Two arms join a gripper jaw's shaft to the bar that carries its fingers. Sizes are from the shaft's axis.

- Shaft: 29.96 mm. Its bearing's shim ring touches the arm's inner face.
- A spring pin, 8 × 50 mm, crosses the shaft horizontally and locks the arm to it. It is driven in from the outer side.
- Finger bar: 40 mm wide. Its top face lies 95 mm below the axis and its centre 45 mm outward.
- Both arms of a jaw must share one axis, or the shaft binds.
- A stalled jaw gives 227 N m at the shaft and up to 355 N m at the bar, which one arm may have to carry alone.
- Works in cement dust.

Yearly need: 1,200.

The worst moment runs in the arm's own plane, so a flat plate set on edge is enough. It is laser-cut from 15 mm S235, which welds to the bar without preheating.

The 15 mm come from the pin: an 8 mm hole through the plate's edge leaves 3.5 on either side. The pin carries 227 / 0.030 = 7.6 kN at each side of the shaft. It stands 10 mm out of the shaft there, but its end tapers over 1.8 mm, so it presses on 8.2 × 8 mm, with 115 MPa: about half of S235's yield strength. A wider 9 mm entry on the outer side lets the pin and its punch pass.

The foot is 36 wide on the 40 mm bar. Its section bears 355,000 / 3,240 = 110 MPa. Inward of the bore 17 mm of metal remain.

The bore and pin hole are finished after the jaw is welded, both arms in line, because welding heat would tilt two finished bores.

The model, in CadQuery:

```python
"""Jaw arm. x runs outward and y up from the middle of the robot's tool flange; the shaft's axis is at JAW_AXIS."""

import math
import cadquery as cq

POINT_ANGLE, LEAD_IN = 140, 1
FORE = 1
AFT = -1

JAW_AXIS = (180, -135)
JAW_SHAFT_D = 30
JAW_PLATE = 15
FINGER_BAR_AT = (225, -230)
JAW_ARM = [(148, -103, 30), (222, -103, 40), (256, -185, 30), (FINGER_BAR_AT[0] + 18, FINGER_BAR_AT[1]), (FINGER_BAR_AT[0] - 18, FINGER_BAR_AT[1]), (212, -186, 12), (148, -160, 24)]
SPRING_PIN_D = 8  # nominal diameter: that of the drilled hole


def outlined(points, height):
    """A plate through points; each corner takes its own third number, if any, as its round."""
    plate = cq.Workplane("XY").polyline([p[:2] for p in points]).close().extrude(height)
    for x, y, *own in points:
        if own:
            plate = plate.edges(cq.selectors.NearestToPointSelector((x, y, height / 2))).fillet(own[0])
    return plate


def drilled(x, facing, d, depth, over):
    """The cutter of a hole across the jaw shaft, from a face at x that looks FORE or AFT."""
    point = d / 2 / math.tan(math.radians(POINT_ANGLE / 2))
    return (
        cq.Workplane("XY", origin=(x, JAW_AXIS[1], JAW_PLATE / 2))
        .polyline([(facing * over, 0), (facing * over, d / 2), (-facing * depth, d / 2), (-facing * (depth + point), 0)])
        .close()
        .revolve(360, (0, 0, 0), (1, 0, 0))
    )


# The H7 bore on the jaw shaft, and the hole of the cross pin.
arm = (
    outlined(JAW_ARM, JAW_PLATE)
    .faces(">Z")
    .workplane(origin=(*JAW_AXIS, JAW_PLATE))
    .cskHole(JAW_SHAFT_D, JAW_SHAFT_D + 2 * LEAD_IN, 90)
)
pin_hole = drilled(JAW_ARM[0][0], AFT, SPRING_PIN_D, 62, over=2)
entry = drilled(JAW_AXIS[0] + 58, FORE, SPRING_PIN_D + 1, 31, over=2)  # the pin and its punch pass here

result = arm.cut(pin_hole).cut(entry)
```
